Design the fixed plate of an air capacitor, 39 to a unit and 11,700 a year. Dimensions are from the rotor's axis.

The rotor's plates are half discs of 25 mm radius and 1 mm thick, at 3.5 mm pitch, with 16 mm round spacers between them. One of your plates stands midway between each two, and 0.75 mm of air must remain on both sides. When the rotor is turned up, the two sets should not overlap at all.

Two M4 rods at 20 mm left and right, 32.4 mm below the axis, carry the plates. Metal bars 50 mm wide, 10 mm high and 2.5 mm thick, centred on the rods' height, clamp them apart. The floor is 38.9 mm below the axis. The gaps see 316 V peak. Everything runs in moving room air.

The pitch leaves 3.5 - 1 - 1.5 = 1 mm for this plate, so it is 1 mm 5052-H32 sheet. Errors in thickness add up: if the two stacks differ by 0.04 mm per pitch, which the tolerance of sheet allows, they are 0.76 mm apart after 19 pitches, and the plates touch. So cut these plates from the same sheets as the rotor's, and the bars from the same sheets as the rotor's spacers.

It is a rectangle, 50 mm wide to cover the half disc's full diameter. The top edge lies 1 mm below the axis, so a rotor turned up has no overlap. The lower edge is level with the clamping bars and 1.5 mm above the floor. A notch of 9.5 mm radius keeps 1.5 mm of air round the live spacers.

The plate stands 26 mm free above the bars, held only at its foot. Hard sheet keeps it straight there, and it carries no load.

Two 4.1 mm holes fit the rods closely and line up the stack. Corners are rounded to 1.5 mm and the blanks are tumbled, since a burr under a clamping bar would tilt the plate into its 0.75 mm gap. It would not start an arc: 0.75 mm of air holds about 3 kV, and the gap sees 316 V. The quantity justifies a blanking tool.

The part in build123d (millimetres):

```python
"""Stator blade."""

import math
from build123d import *

SHEET = 2
LOAD_AT = (82, 30)
SPUR_M = 1
SPUR_TEETH = 28
WHEEL_TEETH = 52
SPUR_ANGLE = 15.75
MESH_PLAY = 0.2
CENTRES = SPUR_M * (SPUR_TEETH + WHEEL_TEETH) / 2 + MESH_PLAY
ROTOR_AT = (LOAD_AT[0] - CENTRES * math.cos(math.radians(SPUR_ANGLE)), LOAD_AT[1] + CENTRES * math.sin(math.radians(SPUR_ANGLE)))
ROTOR_H = ROTOR_AT[1] - SHEET  # axis over the floor
BLADE_T = 1
BLADE_R = 25
BLADE_NOTCH = 19
BUS_H = 13
BAR_H = 10
TIE_ROD_HOLE = 4.1
TIE_RODS, FRAME_HOLES = [[(s * x, BUS_H / 2 - ROTOR_H) for s in (-1, 1)] for x in (20, 9)]
X = Vector(1, 0, 0)
Z = Vector(0, 0, 1)
DOWN = (Align.CENTER, Align.CENTER, Align.MAX)


def at(point, axis, x_dir=None):
    return Plane(origin=point, x_dir=x_dir, z_dir=axis).location


def on_z(places, z, way=1):
    return [at((x, y, z), Z * way, X) for x, y in places]


def drilled(places, d, depth):
    with Locations(*places):
        Cylinder(d / 2, depth, align=DOWN, mode=Mode.SUBTRACT)


top = -1
thickness = BLADE_T

low = TIE_RODS[0][1] - BAR_H / 2
with BuildPart() as plate:
    with BuildSketch() as outline:
        with Locations((0, (low + top) / 2)):
            Rectangle(2 * BLADE_R, top - low)
        Circle(BLADE_NOTCH / 2, mode=Mode.SUBTRACT)
        fillet(outline.vertices(), 1.5)
    extrude(amount=thickness)
    drilled(on_z(TIE_RODS, thickness), TIE_ROD_HOLE, thickness)

result = plate.part
```
